When a pool cleaner runs into a wall, step or corner, something at its hose end has to touch first and roll it off. That's this part. It turns freely about the tube's axis, and the body behind it reaches 72 mm from that axis, so stand at least 50 mm proud of that.

It runs on a fixed PP collar: a seat 46.8 mm in diameter between a shoulder and two opposite barbs, 6.5 mm above the shoulder and 0.85 mm proud. Below the shoulder the collar is 53.4 mm across, with two frames that reach 33 mm from the axis and end 5 mm below the shoulder. Bumps are about 5 N at the outer edge. It should weigh little, as it sits high on the machine. Sun, chlorinated water, 0 to 50 °C. We make 30,000 a year.

A full dish would be heavy and drag in the water, so I make a spoked wheel in PP, which springs back after a bump. It must be a UV-stabilised grade: plain PP turns brittle in the sun, and the spokes would then snap. It is one moulding, parted in the plane of its rings.

The outer ring is 261 mm across, 58 mm proud of the body. Five spokes carry it, and a second ring of 62 mm radius ties them together halfway. That sharing matters: one spoke alone with 5 N along the axle would see 5 × 92 mm = 460 N mm near its root, about 32 MPa, which is PP's yield. The spokes thicken into the hub for the same reason and swell to a flat blade near the rim.

The hub's bore is 47.3 mm, 0.25 mm a side on the seat, and 6.1 mm long, so it turns loosely under the barbs. It goes oval to snap past them. A skirt hangs outside the collar and stops just above the frames.

The model, in CadQuery:

```python
"""Deflector. z = 0 is the plane of the rings."""

import cadquery as cq

PLAY = 0.15  # a side, between mouldings that slide into each other
NECK_END = 437
THRUST = 2.4
BEARING_WEB = 1.8
SWIVEL_PLAY = 0.15
SWIVEL_S = NECK_END + BEARING_WEB + SWIVEL_PLAY + THRUST / 2
COLLAR_WALL = 2.3
COLLAR_CEILING = 2 * SWIVEL_S - NECK_END + PLAY
COLLAR_SHOULDER = COLLAR_CEILING + COLLAR_WALL
SEAT_R = 23.4
WHEEL_S, RIM_R, RIM, HOOP_R, HOOP, SPOKES, SPOKE = 447, 128, 5, 62, 4.7, 5, 4.4
BLADE_R, BLADE_LENGTH, BLADE_WIDTH = 101, 40, 7.5
BLADE = [(-0.5, 0), (-0.12, 1), (0.12, 1), (0.5, 0)]  # share of its length, share of its swelling
HUB_R, HUB_TOP, HUB_SKIRT, HUB_WALL, HUB_PLAY = 30.6, 5, 5.5, 2, 0.25
LOBE_R, LOBE_HALF, LOBE_PROUD = 16, 7, 1.4  # on the hub, between the spokes
SPOKE_ROOT = [(HUB_R - 1.6, 8, 6.6), (HUB_R + 5, SPOKE, 5.8), (HOOP_R, SPOKE, 5.2)]  # radius, width, depth


def spoke():
    """An oval spoke that blends into the hub, thins outward and swells into a flat blade near the rim."""
    blade = [(BLADE_R + share * BLADE_LENGTH, SPOKE + swell * (BLADE_WIDTH - SPOKE), SPOKE - 0.1) for share, swell in BLADE]
    sections = [
        cq.Workplane("YZ", origin=(radius, 0, 0)).ellipse(width / 2, depth / 2).val()
        for radius, width, depth in [*SPOKE_ROOT, *blade, (RIM_R, SPOKE, SPOKE - 0.1)]
    ]
    return cq.Workplane(obj=cq.Solid.makeLoft(sections, True))


def hub_lobe():
    lobe = (
        cq.Workplane("XZ", origin=(HUB_R + LOBE_PROUD - LOBE_R, 0, 0))
        .moveTo(0, LOBE_HALF)
        .ellipseArc(LOBE_R, LOBE_HALF, 90, 270)
        .close()
        .revolve(360, (0, 0, 0), (0, 1, 0))
    )
    return lobe.cut(cq.Workplane("XY").circle(HUB_R - 1.1).extrude(1.5 * LOBE_HALF, both=True))


bore, seat = SEAT_R + HUB_PLAY, COLLAR_SHOULDER + 0.15 - WHEEL_S
part = (
    cq.Workplane("XZ")
    .bezier([(HUB_R, 0), (HUB_R - 0.2, HUB_TOP - 1), (HUB_R - 1, HUB_TOP), (HUB_R - 4, HUB_TOP)])
    .polyline(
        [(bore, HUB_TOP), (bore + 0.07, seat + 0.6), (bore + 0.6, seat), (bore + HUB_WALL, seat),
         (bore + HUB_WALL + 0.1, HUB_TOP - HUB_WALL), (HUB_R - HUB_WALL - 1.5, HUB_TOP - HUB_WALL), (HUB_R - HUB_WALL - 0.5, 1.5),
         (HUB_R - HUB_WALL - 0.3, -HUB_SKIRT), (HUB_R - 0.5, -HUB_SKIRT)],
        includeCurrent=True,
    )
    .close()
    .revolve(360, (0, 0, 0), (0, 1, 0))
)
for radius, thick in ((RIM_R, RIM), (HOOP_R, HOOP)):
    ring = cq.Workplane("XZ").moveTo(radius, 0).slot2D(thick + 0.8, thick, 90).revolve(360, (0, 0, 0), (0, 1, 0))
    part = part.union(ring)
for feature, start in ((hub_lobe(), 0), (spoke(), 180)):
    for i in range(SPOKES):
        part = part.union(feature.rotate((0, 0, 0), (0, 0, 1), start + i * 360 / SPOKES))

result = part
```
